- What it does: the handhold across the top of a dock handle, used with wet hands.
- Datum: axis of the upright below, a 50.8 mm square 6061-T6 tube with a 4 mm wall, cut square.
- Water side: reach at least 215 mm from the datum. Deck side: no more than 105 mm.
- When lowered, its bare underside rests on a plate edge 30.5 to 36.8 mm from the datum on the deck side.
- Each end takes a soft cap that covers 47.8 mm, with a mouth 50.8 x 25.4 mm. A 4.8 mm blind rivet from below holds it, on the centreline, 30 mm from this part's end.
- Load: 890 N at the water-side end, downward or level.
- Rain, sun and frost.
- Make 2,000 a year.

The caps fix the outside at 50.8 x 25.4 mm, and wet hands ask for some texture. An extrusion gives both: five ribs, 5 mm wide and 1 mm high, run the full length of the top, under the caps as well.

The length is 330 mm, set 241 mm toward the water and 89 mm toward the deck. The deck-side cap then starts 41 mm from the datum, clear of the plate edge at 36.8 mm.

Pushing down at the tip makes 890 × 0.216 = 192 N m at the upright's face. With 3.2 mm walls that is about 60 MPa. The grip is welded on, which lowers the yield of 6061-T6 there to about 105 MPa, so the wall keeps a margin. The two 4.9 mm rivet holes are drilled in a jig through the bottom wall only, near the ends, where bending is small.

CAD program (FreeCAD, mm):

```python
"""Grip. Lies along y, with the middle of its underside at the origin.

The upright's axis is at x = 0, y = 76.2, and the water is toward -y.
"""

import FreeCAD as App
import Part
from FreeCAD import Vector

INCH = 25.4
GRIP_W = 2 * INCH
GRIP_H = 1 * INCH  # over the ribs
GRIP_L = 13 * INCH
GRIP_R = INCH / 8
GRIP_WALL = INCH / 8
GRIP_INNER_R = 0.8
RIBS = 5
RIB_PITCH = 3 / 8 * INCH
RIB_W = 5
RIB_H = 1
RIVET_HOLE = 4.9
RIVET_INSET = 30  # from the end of the tube
RIVET_Y = GRIP_L / 2 - RIVET_INSET

tube_h = GRIP_H - RIB_H
rib_r = RIB_H / 2 + RIB_W**2 / (8 * RIB_H)


def rounded_bar(width, height, z, radius):
    """Bar along y with its underside at z and its long edges rounded."""
    bar = Part.makeBox(width, GRIP_L, height, Vector(-width / 2, -GRIP_L / 2, z))
    long_edges = [e for e in bar.Edges if abs(e.tangentAt(e.FirstParameter).y) > 0.99]
    return bar.makeFillet(radius, long_edges)


ribs = [
    Part.makeCylinder(
        rib_r,
        GRIP_L,
        Vector((i - (RIBS - 1) / 2) * RIB_PITCH, -GRIP_L / 2, GRIP_H - rib_r),
        Vector(0, 1, 0),
    )
    for i in range(RIBS)
]
bore = rounded_bar(
    GRIP_W - 2 * GRIP_WALL, tube_h - 2 * GRIP_WALL, GRIP_WALL, GRIP_INNER_R
)
rivet_holes = [
    Part.makeCylinder(RIVET_HOLE / 2, GRIP_WALL + 1, Vector(0, y, 0))
    for y in (-RIVET_Y, RIVET_Y)
]

result = rounded_bar(GRIP_W, tube_h, 0, GRIP_R).multiFuse(ribs).cut(bore)
for hole in rivet_holes:
    result = result.cut(hole)
result = result.removeSplitter()

Part.show(result)
```
